Seven hinged flaps close the front of a mower's deck: tall grass pushes them aside, and they fall back to stop stones that leave the blade at up to 80 m/s. They hang side by side at 78 mm pitch on a 12 mm tube, with 4.6 mm spacers between them. Everything else is measured from the tube's axis. The deck's side walls end 69 mm below it, and at the lowest cut the ground is 85 mm below. The blade's tips pass 78 mm behind the axis, at 48 to 65 mm below it, and no flap may reach them when swung back. Dust and sap mustn't jam the hinge. 4,200 a year.

A flap must be heavy enough to fall shut and tough enough for stones, so it is 3 mm S235, about 0.2 kg. It is laser cut, its top edge is curled, and it is tumbled and painted. Curling makes the hinge from the same sheet, with no weld.

The curl wraps three quarters of the tube. Its bore is 12.6 mm, 0.6 mm over the tube, so that dirt doesn't bind it. The open quarter lies on the side of the hanging plate.

The width is 73 mm, which with the spacer leaves 0.4 mm of end play in each pitch. The plate hangs to 77 mm below the axis. That covers 8 mm more than the side walls do and stays 8 mm off the ground at the lowest cut. Swung back to the blade's level, its edge reaches about 61 mm behind the axis, 17 mm short of the tips.

CAD program (CadQuery, mm):

```python
"""Flap. A plate with its top edge curled three quarters round the flap tube."""

import math

import cadquery as cq

DECK_T = 3
FLAP_LOW = 88
FLAP_W = 73
FLAP_EYE = 6.3
ROD_Z = 165

outer = FLAP_EYE + DECK_T
drop = ROD_Z - FLAP_LOW
c45 = math.sqrt(0.5)

result = (
    cq.Workplane("YZ")
    .moveTo(-outer, 0)
    .threePointArc((outer * c45, outer * c45), (0, -outer))
    .lineTo(0, -FLAP_EYE)
    .threePointArc((FLAP_EYE * c45, FLAP_EYE * c45), (-FLAP_EYE, 0))
    .lineTo(-FLAP_EYE, -drop)
    .lineTo(-outer, -drop)
    .close()
    .extrude(FLAP_W / 2, both=True)
)
```
